A floor-standing machine cabinet has a side door of about 15 kg on each side, hung at the rear between a lower and an upper rail. Design that rail: one part for all four places, 240 a year. It closes the 748 mm between two steel corner posts, 40 x 40, and must join them rigidly.

Measure from the rail's outer face and the rear post. The door's upright pivot turns in a plastic bush with a 10 mm seat and 6 mm of depth, 11 in from the outer face and 19 from the post. A door stay pulls sideways with about 180 N on a 10 mm round steel boss, 32 in from the outer face and midway along the rail. Both belong on the side that faces the door. The machine stands indoors.

The rail has to span 748 mm, weld squarely to 40 mm posts and hold two upright pins. I use S235 box tube, 40 x 30 with a 2 mm wall, sawn to length: it matches the posts' width, and its hollow takes the 6 mm bush without a pocket.

The pivot hole is 10 mm, through the door-side wall only. I drill it at both ends, 355 mm either side of the middle, so that the same rail turns over and serves left, right, top and bottom; one hole of each pair stays empty.

The boss hole is 10.2 mm and goes through both walls. The boss is then held at two places 28 mm apart, and the stay's 180 N does not have to be carried by the bending of one 2 mm wall. At 32 from the outer face it still lies 8 mm inside the inner one.

CAD program (CadQuery, mm):

```python
"""Side rail. Origin in the middle of the tube: its outer face is x = -20, the side
that faces the door is z = 15, and the posts stand at y = -374 and y = 374."""

import cadquery as cq

BOTH = (-1, 1)
WIDTH = 685
DEPTH = 830
HALF = WIDTH / 2
SKIN = 2
POST, RAIL_H, TUBE_WALL, TUBE_R = 40, 30, 2, 2.5
FRAME_Y = (SKIN + DEPTH) / 2
POST_X = HALF - POST / 2
SPAN_Y = DEPTH - SKIN - 2 * POST
SIDE_GAP = 3
SIDE_L = SPAN_Y - 2 * SIDE_GAP
PIVOT_IN = 11
PIVOT_EDGE = 16
PIVOT_BUSH_D = 10
PIVOT_Y = FRAME_Y + SIDE_L / 2 - PIVOT_EDGE
STAY_BOSS_HOLE = 10.2
STAY_PIN_AT = (HALF - 32, FRAME_Y)


def box_tube(a, b, length):
    outer = cq.Workplane("XY").box(a, length, b).edges("|Y").fillet(TUBE_R)
    inner = (
        cq.Workplane("XY")
        .box(a - 2 * TUBE_WALL, length, b - 2 * TUBE_WALL)
        .edges("|Y")
        .fillet(TUBE_R - TUBE_WALL)
    )
    return outer.cut(inner)


rail = (
    box_tube(POST, RAIL_H, SPAN_Y)
    .faces(">Z")
    .workplane(origin=(0, 0, 0))
    .pushPoints([(PIVOT_IN - POST / 2, s * (PIVOT_Y - FRAME_Y)) for s in BOTH])
    .hole(PIVOT_BUSH_D, TUBE_WALL)  # serves either hand
    .faces(">Z")
    .workplane(origin=(0, 0, 0))
    .pushPoints([(POST_X - STAY_PIN_AT[0], 0)])
    .hole(STAY_BOSS_HOLE, RAIL_H)
)

result = rail
```
